Four of these carry the camera pod of a racing quadcopter above its circuit boards. Each stands between two flat plates whose faces must be 20 mm apart. An M3 screw comes in from each end and reaches 6 mm past the plate's face. The assembler holds the piece in the fingers while driving the lower screw. Motor leads pass close by, and the corner of the power board comes within 3 mm of the post's axis, so keep it under 5.5 mm across.

The posts stand on a rectangle of 42 x 34 mm. The pod weighs about 70 g with its middle 40 mm above the lower plate. A 50 g shock from the side therefore pushes each post with 9 N across and pulls two of them with 20 N each. Weight counts. We need 8,000 a year.

The loads are small, so the thread sets the size. A 5 mm bar leaves 1 mm of wall round an M3 thread. If 9 N bends the post over its whole 20 mm, the moment is 180 N mm. On the tapped section's 10.7 mm³ that is 17 MPa, which aluminium 6061-T6 carries easily. The post weighs about 0.7 g; steel would triple that.

It is turned from bar and faced to 20 mm, which sets the plates' spacing. Each end is drilled 9 mm deep and tapped 7 mm, so a screw that reaches 6 mm never bottoms. That leaves 2 mm between the full bores. A 118° drill point goes 0.75 mm deeper at each end, so 0.5 mm of solid metal is left between the tips; that is enough, since neither screw needs it. A diamond knurl gives the fingers a hold, and 0.3 mm chamfers keep burrs off the plates.

CAD program (CadQuery, mm):

```python
"""Post."""

import cadquery as cq

POST_D = 5
POST_L = 20
POST_THREAD, POST_DRILLED, POST_CHAMFER, M3_CORE = 7, 9, 0.3, 2.5
length = POST_L

# Tapped M3 at both ends; the diamond knurl is drawn plain
part = (
    cq.Workplane("XY")
    .circle(POST_D / 2)
    .extrude(length)
    .edges("%CIRCLE")
    .chamfer(POST_CHAMFER)
)
for end in (">Z", "<Z"):
    part = (
        part.faces(end)
        .workplane(origin=(0, 0, 0))
        .cboreHole(M3_CORE, 3, POST_THREAD, depth=POST_DRILLED)
    )

result = part
```
